Before a plasma source is bolted to its tool, each of its two gas ports needs a cover that keeps dust and packing fibres out of a clean vacuum channel. The port is a KF40 flange: about its axis lie a flat aluminium face 75 mm across, a recess 41.2 mm across and 2.5 mm deep, and six M5 threads 8.5 mm deep on a 62 mm circle. The cover sees knocks in handling but no pressure or vacuum, must not scratch the face or shed metal, and may stand 11 mm out from the face with its screws; 800 are needed a year.

The cover only has to close a hole cleanly, so it is a plain disc without a seal. Acetal is softer than the aluminium face, sheds no metal and turns well from 75 mm bar; 800 a year would not pay for a mould.

- **Diameter 73.5 mm.** The rim stays 0.75 mm inside the port's edge, and the disc overlaps the recess by 16 mm all round. Its flat underside never touches the recess, which later centres the gas joint.
- **Three 5.5 mm holes on the 62 mm circle.** Every second thread is enough to hold a flat disc down, and halves the screws to undo. Each hole keeps 3 mm of plastic to the rim.
- **Thickness 5 mm.** An M5 x 12 screw with a 1 mm washer then reaches 12 - 5 - 1 = 6 mm into the 8.5 mm thread and cannot bottom.

The outer edge has a 0.5 mm chamfer, and a shallow 9 mm recess marks the centre.

CAD program (OpenSCAD, mm):

```openscad
// Shipping cap.

$fn = 180;

CLEAR_5 = 5.5;
KF_CIRCLE = 62;
CAP_D = 73.5;
CAP_T = 5;
CAP_BREAK = 0.5;
CAP_MARK_D = 9;
CAP_MARK_DEPTH = 0.5;
CAP_HOLES = [for (a = [60:120:300]) KF_CIRCLE / 2 * [cos(a), sin(a)]];
eps = 0.01;

module blank() {
    rotate_extrude()
        polygon([
            [0, 0],
            [CAP_D / 2, 0],
            [CAP_D / 2, CAP_T - CAP_BREAK],
            [CAP_D / 2 - CAP_BREAK, CAP_T],
            [0, CAP_T]
        ]);
}

module drill(places, d, depth) {
    for (p = places)
        translate([p.x, p.y, -eps])
            cylinder(d = d, h = depth + 2 * eps);
}

difference() {
    blank();
    translate([0, 0, CAP_T - CAP_MARK_DEPTH])
        cylinder(d = CAP_MARK_D, h = CAP_MARK_DEPTH + eps);
    drill(CAP_HOLES, CLEAR_5, CAP_T);
}
```
